This shell is the chest and belly of a tabletop robot, and part of its battery's fire enclosure.

Datum: table z=0, robot's centre x=y=0, +y ahead; mm. Line L passes through y 21.5, z 132 and leans 8° forward.

- Rear shell: meets it on the plane of L. Half widths there: 76 at z 12, 93.5 at 38, 88 at 85, 76 at 125.
- Shoulder cover: seam square to L, 16.3 above its point.
- Tray: oval, x ±70, y to 76, top z 11.5; fixing at (±53,50).
- Frame ledge: underside 0.7 above L's point, square to L; fixing at x ±12, 22 ahead.
- Arm roots: Ø62.6 round lines parallel to L at x ±52. Shoulder balls Ø50 swing to (±63,80,124).
- Presence sensor Ø10: z 131, shoulder at y 53.
- Belly light Ø10: z 91.5; lamp board at y 68.
- Table sensors 6.4×4.9: (0,80), (±62,55), looking down from z 16, on upright boards 10×25.
- Touch zone on the belly.
- 10,000 a year.

A fire enclosure with a curved, visible face calls for flame-retardant PC-ABS, injection moulded. The wall is 3 mm. The mould parts along the leaning seam, where a tongue 2.2 mm long and 1.35 mm thick laps into the rear shell and keeps the two faces level.

The shoulder balls swing into the chest, so it has two spherical scoops of 37 mm radius. They leave about 9 mm to the ball at the closest, and their rims are rounded by 6 mm.

Two lugs stand on the tray and take screws from below. At the top, two tabs, 2.2 mm thick, lie under the frame's ledge. Both pairs of fixings stay out of sight. Two ribs reach behind the shoulder cover's rim and hold the seam in line.

Bosses inside carry the presence sensor, the belly lamp and the three table sensors, each of which sees the table through its own opening. Five shallow dashes, 0.3 mm deep, mark the touch zone.

The model, in CadQuery:

```python
"""Front shell."""

from math import atan2, copysign, cos, dist, hypot, radians, sin, tan
import cadquery as cq

DRAFT = 0.6  # ribs, pockets and bosses
BODY_WALL = 3
FRAME_WALL = 3
SEAM = 0.3  # gap that shows between two covers
TOUCH_MARKS, MARK_PITCH, MARK_DEPTH = [(-3.6, 1.2), (-1.4, 2.2), (-0.4, 2.6)], 2.3, 0.3  # five dashes mark the touch zone on the belly: from, to; outermost first
SCREWS = {"small": 2.0, "medium": 2.5, "long": 2.5}
DECK_AT, LEAN = (0, 21.5, 132), 8  # middle of the shoulders; the swing axes and the seams lean forward
SWING_X = 52
BODY_ROWS = tuple((z, -side, side, back, front, DECK_AT[1] - (DECK_AT[2] - z) * tan(radians(LEAN)), full_back, full_front)
                  for z, side, back, front, full_back, full_front in (
    (7, 62, -36, 68, 2.8, 2.7),
    (12, 76, -52, 79, 2.8, 2.7),
    (22, 89, -66.5, 88.5, 2.8, 2.7),
    (38, 93.5, -71.5, 91.5, 2.8, 2.5),
    (56, 93, -69, 88.5, 2.8, 2.3),
    (85, 88, -63, 80, 2.9, 2.15),
    (125, 76, -52.5, 63.5, 2.85, 2.2),
    (144, 70.5, -47, 53.5, 2.75, 2.1),
    (156, 66, -40, 47, 2.55, 2.05),
    (164, 60, -30, 42.5, 2.4, 2.0)))
ROOT_R, ROOT_TOP, ROOT_BOTTOM = 31.3, 16, -24
COVER_SEAM = 16.3
SCOOP_AT, SCOOP_R, SCOOP_BLEND = (63, 77, 128), 37, 6
SENSOR_LAND = (121.8, 129.3, 16)  # shallow step round the presence sensor's recess: from, to, width
SENSOR_Z = 131
BELLY_Z = 91.5
BELLY_D = 10
BELLY_BOARD_Y = 68
BELLY_SEAT, BELLY_LEDGE, BELLY_SKIRT, BELLY_KEY = 73, 1.5, 1.6, 2  # the window's skirt stands on a ledge, and a lug in a notch clocks it
BELLY_MARK_Z = 76
COVER_SCREW = (12, 22)
TOP_TAB = (3.4, 2.2)  # under the front screws of the cover: half width, thickness
LEDGE = 3.7
TRAY_TOP, TRAY_ROW = 11.5, (0, -70, 70, -46, 76, 3, 2.8, 2.7)
TRAY_MOUTH, TRAY_FLARE = 17, 6  # the shell's opening flares over this length, by this angle
FRONT_LUG = (53, 50)
EYES = [(0, 80), (62, 55), (-62, 55)]
EYE, EYE_Z = (6.4, 4.9, 6.5), 16  # ITR20001/T
EDGE_BOARD, EDGE_BOARD_HOLE = (10, 25, 1.0), (0, 2)
EDGE_BOARD_Z = EYE_Z + EDGE_BOARD[1] / 2
LIGHT_BOARD_HOLE = (7, 0)
LEVEL = cq.Plane.XY()
AHEAD = cq.Plane(origin=(0, 0, 0), xDir=(0, 0, 1), normal=(0, 1, 0))  # sketch in z and x, drawn along y
DECK = cq.Plane(origin=DECK_AT, xDir=(1, 0, 0), normal=(0, sin(radians(LEAN)), cos(radians(LEAN))))
TOP_TAB_Z = LEDGE - FRAME_WALL - 0.1
SENSOR_Y = 53  # shoulder of the presence sensor


def block(x, z, front, back):
    """A block that narrows by the draft from its front to its back."""
    return (cq.Workplane("XZ", origin=((x[0] + x[1]) / 2, front, (z[0] + z[1]) / 2))
            .rect(x[1] - x[0], z[1] - z[0]).extrude(front - back, taper=DRAFT))


def plate(corners, x0, x1):
    """A plate with corners in y and z."""
    return cq.Workplane("YZ").workplane(offset=x0).polyline(corners).close().extrude(x1 - x0)


def turned(profile, at, on=AHEAD):
    """Revolves corners (radius, level) about the plane's normal through a point."""
    body = (cq.Workplane("XZ").polyline(profile).close().revolve(360, (0, 0, 0), (0, 1, 0))
            .rotate((0, 0, 0), (0, 0, 1), 37)  # keeps the seam off the parting planes
            .translate((at[0], at[1], 0)))
    return cq.Workplane(obj=body.val().moved(cq.Location(on)))


def boss(at, d, tip, root):
    """A round post of diameter d at its tip, which thickens toward its root."""
    return turned([(0, tip), (d / 2, tip), (d / 2 + abs(root - tip) * tan(radians(DRAFT)), root), (0, root)], at)


def bore(at, d, mouth, floor, on=AHEAD, lead=0.0, draft=DRAFT):
    """A round hole, with a lead-in chamfer at its mouth."""
    rim = [(d / 2 + lead, mouth), (d / 2, mouth + copysign(lead, floor - mouth))] if lead else [(d / 2, mouth)]
    return turned([(0, mouth), *rim, (d / 2 - abs(floor - mouth) * tan(radians(draft)), floor), (0, floor)], at, on)


def pilot(at, screw, mouth, floor, on=AHEAD):
    return bore(at, 0.8 * SCREWS[screw] + 0.06, mouth, floor, on, 0.2)


def slab(on, y=(-300, 300), z=(-300, 300)):
    return (cq.Workplane(on).workplane(offset=z[0]).moveTo(0, y[0])
            .box(600, y[1] - y[0], z[1] - z[0], centered=(True, False, False)))


def smooth(rows, steps=60):
    """Many rows on the natural cubic spline through the given ones."""
    h = [stride(a, b) for a, b in zip(rows, rows[1:])]
    columns = []
    for v in zip(*rows):
        bend = [0.0] * len(v)
        for _ in range(40):
            for k in range(1, len(h)):
                kink = (v[k + 1] - v[k]) / h[k] - (v[k] - v[k - 1]) / h[k - 1]
                bend[k] = (6 * kink - h[k - 1] * bend[k - 1] - h[k] * bend[k + 1]) / (2 * (h[k - 1] + h[k]))
        columns.append([v[k] * (1 - t) + v[k + 1] * t - h[k] ** 2 / 6 * t * (1 - t) * (bend[k] * (2 - t) + bend[k + 1] * (1 + t))
                        for k in range(len(h)) for t in (j / steps for j in range(steps))] + [v[-1]])
    return list(zip(*columns))


def stride(a, b):
    return hypot(b[0] - a[0], sum(abs(v - u) for u, v in zip(a[1:5], b[1:5])) / 4)


def running(rows, measure):
    """The length covered up to each row."""
    run = [0]
    for a, b in zip(rows, rows[1:]):
        run.append(run[-1] + measure(a, b))
    return run


def row_at(rows, value, scale):
    k = min(max(sum(s <= value for s in scale) - 1, 0), len(rows) - 2)
    t = (value - scale[k]) / (scale[k + 1] - scale[k])
    return tuple(a + (b - a) * t for a, b in zip(rows[k], rows[k + 1]))


def inset(rows, wall):
    """The rows of the surface that lies one wall further in."""
    result = []
    for k, row in enumerate(rows):
        a, b = rows[max(k - 1, 0)], rows[min(k + 1, len(rows) - 1)]
        flares = [atan2(out * (b[i] - a[i]), b[0] - a[0]) for i, out in zip((1, 2, 3, 4), (-1, 1, -1, 1))]
        rise = wall * sum(map(sin, flares)) / 4
        result.append((row[0] + rise, *(row[i] - out * (wall - rise * sin(f)) / cos(f) for i, out, f in zip((1, 2, 3, 4), (-1, 1, -1, 1), flares)), *row[5:]))
    return result


def section(row, count=32):
    """The rounded outline of one row, at its level."""
    level, x0, x1, y0, y1, middle, below, above = row
    ring = []
    for k in range(721):
        c, s = cos(radians(k / 2 - 90)), sin(radians(k / 2 - 90))
        full = 2 * (2 ** (0.5 - 1 / (above if s > 0 else below)) - 1)
        ring.append(((x1 if c > 0 else -x0) * c * (1 + full * s * s), middle + (y1 - middle if s > 0 else middle - y0) * s * (1 + full * c * c), level))
    run = running(ring, dist)
    points = [cq.Vector(*row_at(ring, run[-1] * ((k + 2.5) % count) / count, run)) for k in range(count)]
    return cq.Wire.assembleEdges([cq.Edge.makeSpline(points, periodic=True, parameters=[float(k) for k in range(count + 1)])])


def skin(wall=0.0):
    """The solid through the rows, or the room inside its wall."""
    rows, count = inset(smooth(BODY_ROWS), wall), 3 * len(BODY_ROWS)
    run = running(rows, stride)
    return cq.Workplane(obj=cq.Solid.makeLoft([section(row_at(rows, run[-1] * k / (count - 1), run)) for k in range(count)]))


def root_room(side):
    """One smooth face from the floor to the rim, toward which it opens by a degree."""
    radius, top, bottom = ROOT_R + 0.8, ROOT_TOP + 3, ROOT_BOTTOM - 0.8

    def flank(z):
        return radius - (ROOT_TOP - z) * tan(radians(1)), z

    bowl = (cq.Workplane("XZ").moveTo(*flank(1)).lineTo(*flank(top)).lineTo(0, top).lineTo(0, bottom).lineTo(10, bottom)
            .bezier([(radius - 5, bottom), flank(bottom * 0.55), flank(1)], includeCurrent=True).close()
            .revolve(360, (0, 0, 0), (0, 1, 0))
            .rotate((0, 0, 0), (0, 0, 1), 250 - 90 * side)
            .translate((side * SWING_X, 0, 0)))
    return cq.Workplane(obj=bowl.val().moved(cq.Location(DECK)))


body_skin = skin()
mark_floor = skin(MARK_DEPTH)


def mark(low, high, width, x=0):
    """A shallow slot in the front of the body, between two heights."""
    return (cq.Workplane(AHEAD).workplane(offset=50).moveTo((low + high) / 2, x)
            .slot2D(high - low + width, width).extrude(45).cut(mark_floor))


def deck(y, z):
    """A point of the leaning shoulder frame, as y and z of the robot."""
    point = DECK.toWorldCoords((0, y, z))
    return point.y, point.z


def sensor_dimple(grow=0.0):
    r = 6.5 + grow
    return (cq.Workplane(cq.Plane(origin=(0, 62.5, SENSOR_Z), xDir=(0, 1, -2), normal=(-1, 0, 0)))
            .moveTo(-r, 0)
            .threePointArc((-r * cos(radians(45)), -r * sin(radians(45))), (0, -r))
            .lineTo(10, -r)
            .threePointArc((10 + r * cos(radians(45)), -r * sin(radians(45))), (10 + r, 0))
            .close()
            .revolve(360, (0, 0, 0), (1, 0, 0)))


def torso(wall=0.0):
    """The body with the scoops for the shoulder balls and the dimple for the presence sensor."""
    body = skin(wall) if wall else body_skin
    for side in (1, -1):
        x, y, z = side * SCOOP_AT[0], SCOOP_AT[1], SCOOP_AT[2]
        body = body.cut(cq.Workplane(cq.Plane(origin=(x, y, z), xDir=(x, 63, 0), normal=(-x, 63, 40))).sphere(SCOOP_R + wall))
    if not wall:
        body = body.faces("%SPHERE").edges().fillet(SCOOP_BLEND)
        body = body.cut(mark(*SENSOR_LAND))
    return body.cut(sensor_dimple(wall))


def tray_room():
    """The opening of the shell round the tray; it widens toward the side seam."""
    level, x0, x1, y0, y1, middle, below, above = TRAY_ROW
    half = x1 - 0.5
    wide = half + (TRAY_MOUTH + 5) * tan(radians(TRAY_FLARE))
    mouth = [(half, middle + TRAY_MOUTH), (wide, middle - 5), (-wide, middle - 5), (-half, middle + TRAY_MOUTH)]
    row = (level, x0 - SEAM, x1 + SEAM, y0 - SEAM, y1 + SEAM, middle, below, above)
    return (cq.Workplane("XY").add(section(row)).toPending().extrude(16)
            .union(cq.Workplane("XY").polyline(mouth).close().extrude(16)))


def eye_shafts():
    """The openings through which the edge sensors see the table."""
    half_x, half_y = EYE[0] / 2 + 0.4, EYE[1] / 2 + 0.4
    return (cq.Workplane("XY").pushPoints([(x, y - 0.3 * half_y) for x, y in EYES])
            .rect(2 * half_x, 2.6 * half_y).extrude(EYE_Z + 6).edges("|Z").fillet(0.6))


def cover_edge():
    """Where the shoulder cover's front rim passes the ribs."""
    line = cq.Edge.makeLine(DECK.toWorldCoords((21.9, 0, COVER_SEAM)), DECK.toWorldCoords((21.9, 100, COVER_SEAM)))
    return max(DECK.toLocalCoords(v.Center()).y for v in line.intersect(body_skin.val()).Vertices())


filled = torso(BODY_WALL / 2)

# the front shell's tongue laps into the rear one along the side seams
lap, seam = 1.65, 0.1
ahead = slab(DECK, y=(seam, 200)).union(skin(lap).intersect(slab(DECK, y=(seam - 2.2, 5))))
front = torso().intersect(slab(DECK, y=(-4, 200), z=(-200, COVER_SEAM - 0.2))).intersect(ahead)
for room in (torso(BODY_WALL), root_room(1), root_room(-1), tray_room()):
    front = front.cut(room)

edge = cover_edge()
for x in (-22, 22):  # ribs whose tips stand behind the shoulder cover's rim
    rib = [deck(edge + 15, COVER_SEAM - 0.4), deck(edge - 3.6, COVER_SEAM - 0.4), deck(edge - 5.6, COVER_SEAM + 1),
           deck(edge - 7, COVER_SEAM + 1), deck(edge - 7, COVER_SEAM - 3), deck(edge + 15, COVER_SEAM - 24)]
    blade = plate(rib, x - 2, x + 2).intersect(block((x - 0.85, x + 0.85), (100, 170), 70, 0))
    front = front.union(blade.intersect(filled))

front = front.cut(eye_shafts())
for x, y in EYES:  # a boss takes the board's screw, and a guide keeps the board upright
    face, screw, rib = y - EYE[1] / 2, (EDGE_BOARD_Z + EDGE_BOARD_HOLE[1], x), x + copysign(EDGE_BOARD[0] / 2 + 0.65, x)
    grow = (32 + EDGE_BOARD[2]) * tan(radians(DRAFT))
    guide = block((rib - 0.55 - grow, rib + 0.55 + grow), (screw[0] - 4 - grow, screw[0] + 4 + grow), face + 32, face - EDGE_BOARD[2])
    front = front.union(boss(screw, 4.4, face, face + 32).intersect(filled))
    front = front.union(guide.intersect(filled))
    front = front.cut(pilot(screw, "small", face, face + 9))

for side in (1, -1):  # these stand on the tray
    x, y = side * FRONT_LUG[0], FRONT_LUG[1]
    lug = block((x - 2.8, x + 2.8), (0, TRAY_TOP + 5.8), y + 30, y - 2.8).intersect(slab(LEVEL, z=(TRAY_TOP, 50)))
    front = front.union(lug.intersect(filled))
    front = front.cut(pilot((x, y), "medium", TRAY_TOP, TRAY_TOP + 6, LEVEL))

for side in (1, -1):
    x, y = side * COVER_SCREW[0], COVER_SCREW[1]
    half, thick = TOP_TAB
    toe, heel = deck(y - 4, TOP_TAB_Z), deck(y + 5.4, TOP_TAB_Z)  # both ends of the face with which a top tab lies under the frame's ledge
    knee = (heel[0], toe[1] + 0.1)
    tab = [toe, heel, knee, (knee[0] + 20 * cos(radians(DRAFT)), knee[1] + 20 * sin(radians(DRAFT))),
           deck(y + 25, TOP_TAB_Z - thick), deck(y - 4, TOP_TAB_Z - thick)]
    front = front.union(plate(tab, -20, 20).intersect(block((x - half - 0.3, x + half + 0.3), (100, 150), 70, 30)).intersect(filled))
    hole_y, hole_z = deck(y, TOP_TAB_Z - thick / 2)
    front = front.cut(bore((x, hole_y), SCREWS["long"] + 0.6, hole_z + 3, hole_z - 3, LEVEL, draft=0))

for k, (start, end) in enumerate(TOUCH_MARKS + TOUCH_MARKS[-2::-1], 1 - len(TOUCH_MARKS)):
    front = front.cut(mark(BELLY_MARK_Z + start, BELLY_MARK_Z + end, 0.9, k * MARK_PITCH))

front = front.union(boss((SENSOR_Z, 0), 12.6, SENSOR_Y - 4, 70).intersect(filled))
front = front.cut(bore((SENSOR_Z, 0), 10.14, SENSOR_Y - 4, SENSOR_Y, lead=0.3))
front = front.cut(bore((SENSOR_Z, 0), 8.7, SENSOR_Y, 75))

front = front.union(boss((BELLY_Z, 0), BELLY_D + 3, BELLY_SEAT - BELLY_LEDGE, 90).intersect(filled))
front = front.cut(boss((BELLY_Z, 0), BELLY_D, BELLY_SEAT, 90))
key_z = BELLY_Z - BELLY_D / 2 + (0.6 + BELLY_SKIRT) / 2
notch = (cq.Workplane("XZ", origin=(0, BELLY_SEAT, key_z))
         .rect(BELLY_KEY + 2 * 0.05, BELLY_SKIRT - 0.6 + 2 * 1.2).extrude(BELLY_LEDGE))
front = front.cut(cq.Workplane("XZ", origin=(0, BELLY_SEAT, BELLY_Z))
                  .circle(BELLY_D / 2 - BELLY_SKIRT).extrude(BELLY_LEDGE).union(notch))

at = (BELLY_Z, LIGHT_BOARD_HOLE[0] + 1)
front = front.union(boss(at, 4.4, BELLY_BOARD_Y, 90).intersect(filled))
front = front.cut(pilot(at, "small", BELLY_BOARD_Y, BELLY_BOARD_Y + 6.8))

result = front
```
